An X-ray detector hangs under a turntable. Its carrier plate needs a light cover on top that hides screws and keeps drips off.

Heights are above the carrier plate's top face; widths are centred on the turning axis.
- The plate is 412 × 491 mm with 30 mm corners.
- A cap encloses the plate from below. At the plate's top its inner walls are 413 × 493 mm apart, and its rim ends 7 mm higher.
- A fixed cover hangs 19 mm above the plate, and the detector turns 90° under it.
- Bearing, belt and a looped lead take up the middle, out to 137 mm from the axis.
- From its loop the lead runs on, up to 10 mm above the plate, to a hole in the plate 230 mm from the axis.
- The only load is a hand that wipes it.
- Disinfectant-proof and flame-retardant.
- 300 a year.

With no load to speak of, this is a shallow tray turned upside down: 3 mm flame-retardant ABS, vacuum-formed, trimmed and painted. Its rim is glued to the plate, so no screws break the surface.

The rim measures 410 × 490 mm with 30 mm corners. It stands on the plate's edge and leaves about 1.5 mm to the cap's walls. The top is 16 mm above the plate. That is 9 mm over the cap's rim, and 3 mm under the fixed cover, so the detector turns freely.

Left open, the gap to the cap would let drips through to the detector: it is 2.4 mm wide at the top, and what runs down the cover's sides would fall into it and on past the plate's edge. So once the cap is on, the gap is filled all round with a bead of neutral-cure silicone, smoothed to fall outward to the cap's rim. The bead is cut and renewed whenever the cap comes off.

One round opening of 300 mm is routed in the top. It clears the looped lead by 13 mm, and being round it stays clear at every angle. Further out the lead passes under the top, which leaves it 13 mm of height. The sides lean by 3° for the tool, and the upper edge is rounded to 8 mm for the wiping hand.

CAD program (CadQuery, mm):

```python
"""Detector back. z points up, and the carrier plate's top face lies at z = 438; the turning axis is x = y = 0."""

from math import hypot, radians, tan
import cadquery as cq

WALL = 3
DRAFT = 3
FORM_PLAY = 0.1
TURN_D = 150
DETECTOR_SIZE = (420, 500)
DETECTOR_CORNER = 30
DETECTOR_BACK = 454
PLATE_Z = (428, 438)
LEAN = tan(radians(DRAFT))


def tray(size, corner, edge, span, inset=0, past=0):
    """The drafted body of a formed tray, from its rim at span[0] up to its floor at span[1]; past carries it on beyond the rim."""
    side = past * LEAN - inset * hypot(1, LEAN)
    outline = cq.Sketch().rect(size[0] + 2 * side, size[1] + 2 * side).vertices().fillet(corner + side).reset()
    return (
        cq.Workplane("XY", origin=(0, 0, span[0] - past))
        .placeSketch(outline)
        .extrude(span[1] - span[0] + past - inset, taper=DRAFT)
        .faces(">Z")
        .edges()
        .fillet(edge - inset)
    )


def detector_back_body(inset=0, past=0):
    return tray([size - 10 for size in DETECTOR_SIZE], DETECTOR_CORNER, 8, (PLATE_Z[1] + FORM_PLAY, DETECTOR_BACK), inset, past)


# Once the cap is on, the gap between its walls and this cover is filled with silicone, which is not drawn
back = (
    detector_back_body()
    .cut(detector_back_body(WALL, 1))
    .faces(">Z")
    .workplane(origin=(0, 0, DETECTOR_BACK))
    .hole(2 * TURN_D)
)

result = back
```
